On each side of our combat robot two chains run side by side, one to the front wheel and one to the rear. Their planes are 23.8 mm apart. All four wheel hubs are the same, and their shoulder suits the outer chain, so the rear wheel's sprocket has to be moved 23.8 mm further along its hub.

The hub has a 63.94 mm spigot that stands 32 mm out from a 96 mm shoulder, with four M8 threads on an 80 mm circle. The sprocket is 7.2 mm thick with a 64 mm bore and matching holes; its chain stays outside 117 mm diameter. Peak torque through the joint is 71 N m, reversing. Two are needed a year.

I make a plain ring that sits on the spigot and lets the hub's own screws pass through, so hub and sprocket stay common to all the wheels. It is 23.8 mm long. With the sprocket that makes 31 mm, and the 32 mm spigot still centres both.

The outside matches the hub's shoulder at 96 mm, which supports the sprocket well beyond the screws and clears the chain by over 10 mm all round. The bore is 64 mm. Four 9 mm holes lie on the 80 mm circle, drilled in a jig so that long screws run straight.

At 71 N m the screws see 71 / 0.04 / 4 = 440 N each, and clamping friction carries that. Stress is slight, so 6061 aluminium will do: 0.24 kg, where steel would be 0.7. It is turned from bar, with the two faces parallel, because any wedge would make the sprocket wobble.

The part in CadQuery (millimetres):

```python
"""Sprocket spacer."""

import cadquery as cq

CHAIN_08B = dict(pitch=12.7, roller=8.51, inner=7.75, link=11.3, pin=4.45, width=17, joint=3.9, high=11.81, waist=9.4, plate=1.55, tooth=7.2)  # ISO 606
M8_CLEAR = 9
EDGE = 0.5  # lead-in chamfer of turned pieces
RAIL_X = 164
RAIL_T = 3
HUB_D = 64
HUB_FLANGE_D = 96
HUB_PCD = 80
HUB_SCREWS = 4
PLATE_X = 234
LAY_WHEEL_L = 20.5
LAY_SPACER_L = 13
DOUBLE_L = 31
STACK_L = LAY_WHEEL_L + DOUBLE_L + 2 * LAY_SPACER_L  # length of the sprockets and spacers on the shaft that drives both chains, between that shaft's two bearings
STACK_X = (RAIL_X + PLATE_X + RAIL_T - STACK_L) / 2
DOUBLE_X = STACK_X + LAY_WHEEL_L + LAY_SPACER_L
REAR_CHAIN_X, FRONT_CHAIN_X = DOUBLE_X + CHAIN_08B["tooth"] / 2, DOUBLE_X + DOUBLE_L - CHAIN_08B["tooth"] / 2


def sleeve(outside, bore, length):
    return (
        cq.Workplane("XY")
        .circle(outside / 2)
        .circle(bore / 2)
        .extrude(length)
        .faces("<Z or >Z")
        .edges()
        .chamfer(EDGE)
    )


def make_sprocket_spacer():
    """Sets a rear wheel's sprocket into the inner chain's plane."""
    return (
        sleeve(HUB_FLANGE_D, HUB_D, FRONT_CHAIN_X - REAR_CHAIN_X)
        .faces(">Z")
        .workplane(origin=(0, 0, 0))
        .polarArray(HUB_PCD / 2, 180 / HUB_SCREWS, 360, HUB_SCREWS)
        .hole(M8_CLEAR)
    )


result = make_sprocket_spacer()
```
